This cover closes a floor robot's left wheel well and retains the swinging wheel arm. Datum is the arm's pivot: x forward, heights from it, y from the robot's centreline. The chassis ends at height 0, with half bores for trunnions of 27.2 mm (y 120.6 to 124.6) and 8 mm (y 140.6 to 143.8), and pilot-drilled posts at (-99, 115), (-15, 147.3) and (-23, 96.5). The 68 mm tyre, 19 wide, turns at x -56, y 114.5. The arm's case, y 124.6 to 140.6, reaches height 20.5, and 21.4 at two low ribs beside the axle; it must stop level and at 27 degrees of drop. Its 7 mm wide horn, at y 135.1, takes a 16 N spring at height 31, anchored at x -73. A switch with holes at y 118.75 and 125.25 sits at x -18.8, height 23.7. The horn's lug, 3.6 mm across at x 2.5, height 28, reaches in to y 127.6 and presses the switch as the arm drops; it must pass through the roof when the hood goes on. Ribs overhead start at 38.5. The tyre bears 17 N. Yearly: 60,000.

Retaining, stopping, anchoring and sensing all happen round one pivot, so one moulding does them and their positions can't drift apart. ABS is stiff enough, and it moulds well in a deep box with 1.9 mm walls.

Half bores in the two side walls close over the trunnions, and three screwed ears hold the hood down. The roof is high only over the tyre, at 37.5 mm, and drops to 23.7 over the arm. A rib under the low roof meets the level arm; since the spring carries part of the load, it takes about 10 N at rest ((17 x 56 - 16 x 31) / 47). For the drop, the horn passes through a slot whose rear edge, 16 mm behind the pivot, meets it at 27 degrees.

The spring hooks into a notch in an upright wall. Two braces, 18.5 mm long at the foot, take its pull along their length. The switch sits on the low roof, with a peg in one hole and a screw in the other.

The model, in FreeCAD:

```python
"""Left hood. Covers a wheel well, holds the arm's trunnions down and gives it both stops.

The origin is on the floor under the robot's centre; the arm's pivot is at x 51, z 34."""

import math
import FreeCAD as App
import Part
from FreeCAD import Vector

WALL = 2.4
DRAFT = 1.0
COVE = 1.0
SIDES = (1, -1)
CLEAR = 3.2
SWITCH_PITCH = 6.5
SWITCH_PEG, SWITCH_PILOT = 1.9, 1.6  # a peg in one hole, a screw in the other
WHEEL_R = 34
PIVOT_X, ARM_Y, ARM_DROP = 51, 124.6, 27
STAGES = [(0.5, 12, 52), (0.6, 12, 48), (0.8, 13, 42)]  # module, pinion, wheel: 56 to 1
GEAR_X = [-sum(m * (a + b) / 2 for m, a, b in STAGES[:k]) for k in (1, 2, 3)]
ARM_L = -GEAR_X[2]
AXLE_X = PIVOT_X - ARM_L
CASE_SEAM = 9
CASE_T = 16
CASE_TAIL_R = 20.5
TRUNNION_R = 13.6
STUB_R = 4
HORN_L, HORN_W, HORN_T = 31, 7, 3
SPRING_Y, SPRING_POST_X = ARM_Y + CASE_SEAM + HORN_T / 2, -22
HOOD_LOW, HOOD_HIGH, HOOD_WALL, HOOD_EAR_T = 57.7, 71.5, 1.9, 3
HOOD_EARS = [(-48, 115), (36, 147.3), (28, 96.5)]
WELL = (-41, -27, 35.6, 66, 102.8, 124.3, 141)  # tyre rear, arm rear, tyre front, arm front, inner, saddle, outer
LIFT_LUG, LIFT_LUG_D = (2.5, 28), 3.6  # on the horn, ahead of and above the pivot
LIFT_SWITCH = (PIVOT_X + LIFT_LUG[0] * math.cos(math.radians(ARM_DROP)) - LIFT_LUG[1] * math.sin(math.radians(ARM_DROP)) - LIFT_LUG_D / 2 - 6.5, 122)


def rect(x0, x1, y0, y1):
    return [(x0, y0), (x1, y0), (x1, y1), (x0, y1)]


def box(x0, x1, y0, y1, z0, z1):
    return Part.makeBox(x1 - x0, y1 - y0, z1 - z0, Vector(x0, y0, z0))


def prism(points, z0, z1, draft=DRAFT, skip=0):
    """The counterclockwise outline at z0, extruded to z1 and narrowing by the draft on its way.

    Inside corners open into cones. The solid leaves out the first stretch, skip, where those have their tips."""
    up = Vector(0, 0, 1)
    way = 1 if z1 > z0 else -1
    levels = [(z, abs(z - z0) * math.tan(math.radians(draft))) for z in (z0 + way * skip, z1)]
    points = [Vector(x, y, 0) for x, y in points]
    count = len(points)
    corners = []
    for i, point in enumerate(points):
        n0 = up.cross(point - points[i - 1]).normalize()
        n1 = up.cross(points[(i + 1) % count] - point).normalize()
        inside = n0.cross(n1).z < 0
        miter = (n0 + n1) * (1 / (1 + n0.dot(n1)))
        leans = (n0, n1) if inside else (miter, miter)
        arriving, leaving = [[point + lean * inset + up * z for z, inset in levels] for lean in leans]
        corners.append((inside, arriving, leaving))

    faces = []
    outlines = ([], [])
    for i, (inside, arriving, leaving) in enumerate(corners):
        if inside:
            faces.append(Part.LineSegment(arriving[0], arriving[1]).toShape().revolve(points[i], Vector(0, 0, -1), 90))
            for k, (z, inset) in enumerate(levels):
                centre = points[i] + up * z
                middle = centre + (arriving[k] + leaving[k] - centre * 2).normalize() * inset
                outlines[k].append(Part.Arc(arriving[k], middle, leaving[k]).toShape())
        following = corners[(i + 1) % count][1]
        faces.append(Part.Face(Part.makePolygon([leaving[0], following[0], following[1], leaving[1], leaving[0]])))
        for k in (0, 1):
            outlines[k].append(Part.LineSegment(leaving[k], following[k]).toShape())
    faces += [Part.Face(Part.Wire(outline)) for outline in outlines]
    solid = Part.Solid(Part.Shell(faces))
    if solid.Volume < 0:
        solid.reverse()
    return solid


def cylinder(d, z0, z1, at):
    return Part.makeCylinder(d / 2, z1 - z0, Vector(at[0], at[1], z0))


def ear(at, toward, length):
    """A round-ended ear that runs from its screw into the hood."""
    centre = Vector(at[0], at[1], WHEEL_R)
    along = Vector(toward[0], toward[1], 0)
    across = Vector(-toward[1], toward[0], 0) * (7.6 / 2)
    a, b = centre + across, centre - across
    c, d = b + along * length, a + along * length
    outline = Part.Wire([
        Part.Arc(a, centre - along * (7.6 / 2), b).toShape(),
        Part.LineSegment(b, c).toShape(),
        Part.LineSegment(c, d).toShape(),
        Part.LineSegment(d, a).toShape(),
    ])
    return Part.Face(outline).extrude(Vector(0, 0, HOOD_EAR_T))


def rounded(room, radius):
    """A room whose edges are rounded, so that it leaves coves in the piece that it is cut from."""
    return room.makeFillet(radius, [e for e in room.Edges if e.CenterOfMass.z > WHEEL_R + 1])


LIFT_PEG, LIFT_SCREW = ((LIFT_SWITCH[0], LIFT_SWITCH[1] + k * SWITCH_PITCH / 2) for k in SIDES)


def pivot_seats():
    """Half bores for an arm's two trunnions."""
    return [Part.makeCylinder(r + 0.1, y1 - y0, Vector(PIVOT_X, y0, WHEEL_R), Vector(0, 1, 0))
            for r, y0, y1 in ((TRUNNION_R, ARM_Y - 4.5, ARM_Y + 1), (STUB_R, ARM_Y + CASE_T - 1, ARM_Y + CASE_T + 3.6))]


def hood_body(inset, radius=0):
    tyre_rear, arm_rear, tyre_front, arm_front, inner, saddle, outer = WELL
    grow = WALL - 0.25 - inset
    dome = prism(rect(tyre_rear - grow, tyre_front + grow, inner - grow, saddle + 1 + grow), WHEEL_R, HOOD_HIGH - inset, 0.55)
    crown = HOOD_HIGH + 0.9 * (0 - inset)
    profile = [(AXLE_X - 60, WHEEL_R - 3), (AXLE_X + 60, WHEEL_R - 3), (AXLE_X + 60 - 0.5 * inset, crown - 37), (AXLE_X + 18 - 0.5 * inset, crown + 1),
               (AXLE_X - 18 + 0.5 * inset, crown + 1), (AXLE_X - 58 + 0.5 * inset, crown - 35)]
    slopes = Part.Face(Part.makePolygon([Vector(x, 90, z) for x, z in profile + profile[:1]])).extrude(Vector(0, 60, 0))
    dome = dome.common(slopes).removeSplitter().Solids[0]
    over_arm = [(arm_rear - grow, saddle - grow), (arm_front + grow, saddle - grow), (arm_front + grow, outer - 2 + 0.4 * grow),
                (arm_front - 2 + 0.4 * grow, outer + grow), (arm_rear - grow, outer + grow)]
    switch_seat = rect(20, tyre_front + grow, LIFT_SWITCH[1] - 9 + inset, saddle + 4)
    blocks = [dome] + [prism(plan, WHEEL_R, HOOD_LOW - inset, 0.55) for plan in (over_arm, switch_seat)]
    if radius:
        blocks = [rounded(block, radius) for block in blocks]
    body = blocks[0]
    for block in blocks[1:]:
        body = body.fuse(block).removeSplitter()
    return body


drop = math.radians(ARM_DROP)
stop_x = PIVOT_X - (HOOD_LOW - WHEEL_R) * math.tan(drop) - HORN_W / 2 / math.cos(drop)

hood = hood_body(0)
for at, toward, length in zip(HOOD_EARS, ((1, 0), (0, -1), (0, 1)), (6, 5.3, 5.5)):
    hood = hood.fuse(ear(at, toward, length))
hood = hood.removeSplitter()

# A braced wall with a notch for the spring's hook
rear, back, front, tip = WELL[1] - 1.5, SPRING_POST_X - 2.3, SPRING_POST_X + 0.05, SPRING_POST_X + 12
y0, y1, y2, y3, y4 = WELL[5] + 1.6, SPRING_Y - 5.8, SPRING_Y - 4.2, SPRING_Y + 4.2, SPRING_Y + 5.8
braced = [(back, y0), (front, y0), (front, y1), (tip, y1), (tip, y2), (front, y2), (front, y3), (tip, y3),
          (tip, y4), (rear, y4), (rear, y3), (back, y3), (back, y2), (rear, y2), (rear, y1), (back, y1)]
hood = hood.fuse(prism(braced, HOOD_LOW - 0.5, WHEEL_R + HORN_L + 4.5, 0.55, skip=0.3)).removeSplitter()
hood = hood.cut(prism(rect(SPRING_POST_X - 3, SPRING_POST_X + 1, SPRING_Y - 0.6, SPRING_Y + 0.6), WHEEL_R + HORN_L + 4.6, WHEEL_R + HORN_L - 0.5))
hood = hood.fuse(cylinder(SWITCH_PEG, HOOD_LOW - 0.5, HOOD_LOW + 3, LIFT_PEG)).removeSplitter()
hood = hood.cut(hood_body(HOOD_WALL, COVE)).removeSplitter()

screw_boss = Part.makeCone(4.6 / 2, 4.6 / 2 - 5.4 * math.tan(math.radians(DRAFT)), 5.4,
                           Vector(LIFT_SCREW[0], LIFT_SCREW[1], HOOD_LOW - 1), Vector(0, 0, -1))
hood = hood.fuse(screw_boss).removeSplitter()
hood = hood.cut(cylinder(SWITCH_PILOT, HOOD_LOW - 5.2, HOOD_LOW, LIFT_SCREW))
hood = hood.fuse(box(AXLE_X + 8, AXLE_X + 10, ARM_Y + 3, ARM_Y + CASE_T + 1, WHEEL_R + CASE_TAIL_R, HOOD_LOW - 1)).removeSplitter()
hood = hood.cut(box(stop_x, PIVOT_X + 4.8, SPRING_Y - 2.2, SPRING_Y + 2.2, HOOD_LOW - 2.2, HOOD_LOW + 0.2))
hood = hood.cut(box(PIVOT_X + 0.2, PIVOT_X + 4.8, ARM_Y + 2.5, SPRING_Y, HOOD_LOW - 2.2, HOOD_LOW + 0.2))
for seat in pivot_seats():
    hood = hood.cut(seat)
for at in HOOD_EARS:
    hood = hood.cut(cylinder(CLEAR, WHEEL_R, WHEEL_R + HOOD_EAR_T, at))

result = hood.removeSplitter()
Part.show(result)
```
